- Main plate of a small four-wheel robot car; everything hangs from it or stands on it. 3,000 a year, indoors.
- Datum: plate centre, x forward, y left.
- Below: four drives, each with M3 screws at 16 x 14 round (±64, ±32.5); sensor posts, M3, at (93, ±10).
- Above: boards on M2.5 at 58 x 49 round the datum and 36 x 48 round (-63.5, 10); mast flange, 18 across, at (66, 0), M2 on a 13.5 circle, first at 75°.
- Battery below, 37 x 68, centred at x 19.5, with a 16 mm strap; motor plugs, 14 mm wide, pass up beside it.
- Socket collar 8.6 x 4 at (-15.5, 23.6), M2 screws 15 apart; M8 jack at (44.5, 30); lead tied at (16, 35).
- Tyres, 46 across, at x ±64, start 52 from the centreline.
- Loads: 0.5 kg of modules on M3 screws; a 100 N hand.

A flat plate with this many openings suits laser cutting: 3,000 a year would not repay a blanking die, and slots cost only cutting time. I choose 6061-T6, anodised, for strength at low mass. The plate is 2 mm thick, as its sheet is stocked: 1.9 mm is not a stock size, and laser cutting leaves the thickness as it is.

Beside the wheels the plate is 94 wide, 5 mm clear of the tyres. Between them it swells to 106, where there is room.

A 100 N hand in the middle bends it over 112 mm between drive screws: 2,800 N mm. The openings leave 57.4 mm of width, so 2 mm gives 73 MPa. Peaks at the cut-outs come on top, and a hand on the outer edge may mark the plate at the small hole there.

Round holes locate the boards. The drives' screws sit at the ends of 3.2 mm slots, and more such slots take modules. Two windows, 24 wide, pass both strap and plugs. The lead's tie goes round the 8.3 mm strip between two long slots.

The model, in build123d:

```python
"""Deck."""

from math import acos, degrees, radians, sin
from build123d import *

SIDES = (-1, 1)  # right, left
M2_CLEAR = 2.4
M25_CLEAR = 2.7
WHEELBASE = 128
DECK_L, DECK_W, DECK_T, NOSE_R, TAIL_R = 202, 94, 2, 13, 20  # DECK_T is the stock sheet's
WAIST_OUT, WAIST_R = 6, 100  # the swelling between the wheels
SLOT_W = 3.2
CROSS_X, CROSS_L = -63.5, 30  # two crossed slots
STRAP_WINDOW_W, REAR_WINDOW, FRONT_WINDOW, WINDOW_CORNER_R = 24, 10, 11, 2  # cable windows at each side of the battery, sizes
LONG_SLOT_YS = (29.5, 41)
BOLT_PITCH, BOLT_YS = 16, (25.5, 39.5)
DRIVER_HOLES = (58, 49)
MAIN_HOLES = (36, 48)
MAIN_AT = (-63.5, 10)
POST_X = 93
CELL_D = 18.5
PACK_X = 19.5
INLET_AT = (-15.5, 23.6)
INLET_SCREW_PITCH = 15
INLET_COLLAR = (8.6, 4, 3)
INLET_PLAY = 0.4
JACK_AT = (44.5, 30)
JACK_CLEAR = 8.2
MAST_X = 66
FLANGE_CIRCLE = 13.5
HUB_PLAIN = 45
LOWER_HUB_TURN = 30


def grid(pitches):
    return [(a * pitches[0] / 2, b * pitches[1] / 2) for a in SIDES for b in SIDES]


def row(count, pitch):
    return [(k - (count - 1) / 2) * pitch for k in range(count)]


MAIN_POSTS = [(MAIN_AT[0] + x, MAIN_AT[1] + y) for x, y in grid(MAIN_HOLES)]
STANDOFFS = grid(DRIVER_HOLES) + MAIN_POSTS
INLET_SCREWS = [(INLET_AT[0] + x, INLET_AT[1]) for x in row(2, INLET_SCREW_PITCH)]
SLOT_END = 5  # from the centre of a slot's round end to the centre of a standoff's hole; about 2 mm of metal is left between them
DECK_SLOTS = [((POST_X, 0), (POST_X, 13.5)), ((POST_X, 21), (POST_X, 35)), ((84.5, 5), (84.5, 29)),
              ((-23, LONG_SLOT_YS[1]), (25, LONG_SLOT_YS[1])), ((-22, LONG_SLOT_YS[0]), (22, LONG_SLOT_YS[0])),
              ((-9, 18), (15, 18)), ((-17, 0), (-17, 11)), ((-37, 0), (-37, 16)),
              ((-47, 28.5), (-35, 28.5)), ((-47, 39.5), (-35, 39.5)), ((-90.5, 0), (-90.5, 22)),
              ((MAIN_POSTS[0][0], 7), (MAIN_POSTS[0][0], -MAIN_POSTS[0][1] - SLOT_END)),
              ((-DRIVER_HOLES[0] / 2, 0), (-DRIVER_HOLES[0] / 2, DRIVER_HOLES[1] / 2 - SLOT_END)),
              *[((x - BOLT_PITCH / 2, y), (x + BOLT_PITCH / 2, y)) for x in row(2, WHEELBASE) for y in BOLT_YS]]
RIGHT_SLOT = ((43.5, -32.5), (43.5, -39))  # its middle and one end; on the left the charging jack stands there
DECK_HOLES = [(89.5, 41.5, 2.7), (97.5, 24, 2.2), (88.7, 17.5, 2.2), (82, 35, 2.7), (72.5, 19.5, 2.2), (31, 42, 2.7), (21, 35.3, 2.7), (11, 35.3, 2.7),
              (0, 48.5, 2.7), (-29, 42, 2.7), (-81.5, 40, 3.2), (-93, 35, 2.7)]

bend = degrees(acos(1 - WAIST_OUT / (2 * WAIST_R)))
run = WAIST_R * sin(radians(bend))
with BuildPart() as deck:
    with BuildSketch() as plan:
        Rectangle(DECK_L, DECK_W)
        fillet(plan.vertices().group_by(Axis.X)[0], TAIL_R)
        fillet(plan.vertices().group_by(Axis.X)[-1], NOSE_R)
        with BuildSketch(mode=Mode.PRIVATE) as waist:
            with BuildLine():
                edge, crest = DECK_W / 2, DECK_W / 2 + WAIST_OUT / 2
                RadiusArc((-2 * run, edge), (-run, crest), -WAIST_R)
                RadiusArc((-run, crest), (run, crest), WAIST_R)
                RadiusArc((run, crest), (2 * run, edge), -WAIST_R)
                Polyline((2 * run, edge), (2 * run, 0), (-2 * run, 0), (-2 * run, edge))
            make_face()
        add(waist.sketch)
        add(waist.sketch, rotation=180)
        for (x0, y0), (x1, y1) in DECK_SLOTS:
            for a, b in [(-y1, y1)] if y0 == 0 else [(y0, y1), (-y0, -y1)]:
                SlotCenterPoint(((x0 + x1) / 2, (a + b) / 2), (x1, b), SLOT_W, mode=Mode.SUBTRACT)
        SlotCenterPoint(*RIGHT_SLOT, SLOT_W, mode=Mode.SUBTRACT)
        with Locations((CROSS_X, 0)):
            for turn in (45, -45):
                SlotCenterToCenter(CROSS_L, SLOT_W, rotation=turn, mode=Mode.SUBTRACT)
        for way, length in ((-1, REAR_WINDOW), (1, FRONT_WINDOW)):
            with Locations((PACK_X + way * (CELL_D + length / 2), 0)):
                RectangleRounded(length, STRAP_WINDOW_W, WINDOW_CORNER_R, mode=Mode.SUBTRACT)
        with Locations(INLET_AT):  # for the XT30 socket's collar, its two screws and the charging jack
            SlotOverall(INLET_COLLAR[0] + INLET_PLAY, INLET_COLLAR[1] + INLET_PLAY, mode=Mode.SUBTRACT)
        with Locations(*INLET_SCREWS):
            Circle(M2_CLEAR / 2, mode=Mode.SUBTRACT)
        with Locations(JACK_AT):
            Circle(JACK_CLEAR / 2, mode=Mode.SUBTRACT)
        for x, y, d in DECK_HOLES:
            with Locations((x, y), (x, -y)):
                Circle(d / 2, mode=Mode.SUBTRACT)
        with Locations(*STANDOFFS):  # round holes locate the boards' standoffs
            Circle(M25_CLEAR / 2, mode=Mode.SUBTRACT)
        with Locations((MAST_X, 0)), PolarLocations(FLANGE_CIRCLE / 2, 4, LOWER_HUB_TURN + HUB_PLAIN):
            Circle(M2_CLEAR / 2, mode=Mode.SUBTRACT)
    extrude(amount=DECK_T)

result = deck.part
```
